M6 screws hold live metal parts of a welding turntable onto an earthed steel base. This part keeps each screw and its washers from touching the live metal.

Heights count from the floor of the counterbore in the live part:

- Counterbore: 14 mm wide, 9 mm deep at the shallowest place.
- Below the floor: 3 mm of live metal with a 9 mm hole, then an insulating sheet, 3 mm thick at the thinnest, also with a 9 mm hole, then the threaded base.
- Inside go a flat washer 12 x 1.6 mm, a lock washer 10 x 0.7 mm and a screw head 10 mm wide. It is 4 mm high in three places and 6 mm in the other two, where the counterbore is 17 mm deep. The head must stay below the surface.
- Tightening torque 3 N m; the joint must not creep loose.
- Spatter and warmth.

Each machine uses five, so 2,000 a year.

A flat insulating washer would leave the steel washer free to touch the counterbore's wall, and the shank free to touch the hole, so the part is a cup with a neck, turned from phenolic laminate. A softer plastic would creep under the screw.

3 N m give about 2.5 kN. The flat washer presses on the ring between the 9 mm hole and its own 12 mm edge, 49 mm², so the 2 mm floor sees about 50 MPa. A 4 mm head ends at 8.3 mm, 0.7 mm below the surface.

The cup is 13.8 mm outside and 12.2 mm inside, and 8 mm high, so it surrounds nearly all of the low head and over half of the tall one. The neck is 8.8 mm with a 6.4 mm bore. It reaches 5 mm down: through the live metal and 2 mm into the sheet, so no bare edge faces the screw. It ends at least 1 mm above the base and takes no clamping force.

The cup alone does not keep spatter out. The low heads stand 0.3 mm above its rim and the tall ones 2.3 mm, with an open gap of 2 mm to the live wall, so one drop can bridge it and send welding current into the earthed base. So at assembly each counterbore is filled over the tightened screw with heat-resistant, insulating silicone, of a neutral-curing kind that does not corrode the metal: flush with the surface over the low heads, which gives 0.7 mm, and at least as thick over the tall ones. Where spatter has burnt it, it must be renewed. The silicone takes its shape in the counterbore, so the model below is of the cup with its neck alone.

CAD program (CadQuery, mm):

```python
"""Screw insulator. A cup for an M6 screw and its washers; z = 0 lies on the floor of the counterbore."""

import cadquery as cq

COUNTERBORE = (14, 9)
INSULATOR_H, INSULATOR_T, INSULATOR_NECK, INSULATOR_HOLE, INSULATOR_PLAY, INSULATOR_CUP, INSULATOR_BORE = 8, 2, 5, 9, 0.2, 12.2, 6.4
CHAMFER = 0.3

# Silicone fills the counterbore over the tightened screw and keeps spatter off its head; it is not drawn
neck, cup = INSULATOR_HOLE - INSULATOR_PLAY, COUNTERBORE[0] - INSULATOR_PLAY
insulator = (
    cq.Workplane("XZ")
    .polyline([
        (INSULATOR_BORE / 2, -INSULATOR_NECK),
        (neck / 2 - CHAMFER, -INSULATOR_NECK),
        (neck / 2, -INSULATOR_NECK + CHAMFER),
        (neck / 2, 0),
        (cup / 2 - CHAMFER, 0),
        (cup / 2, CHAMFER),
        (cup / 2, INSULATOR_H),
        (INSULATOR_CUP / 2, INSULATOR_H),
        (INSULATOR_CUP / 2, INSULATOR_T),
        (INSULATOR_BORE / 2, INSULATOR_T),
    ])
    .close()
    .revolve(360, (0, 0, 0), (0, 1, 0))
)

result = insulator
```
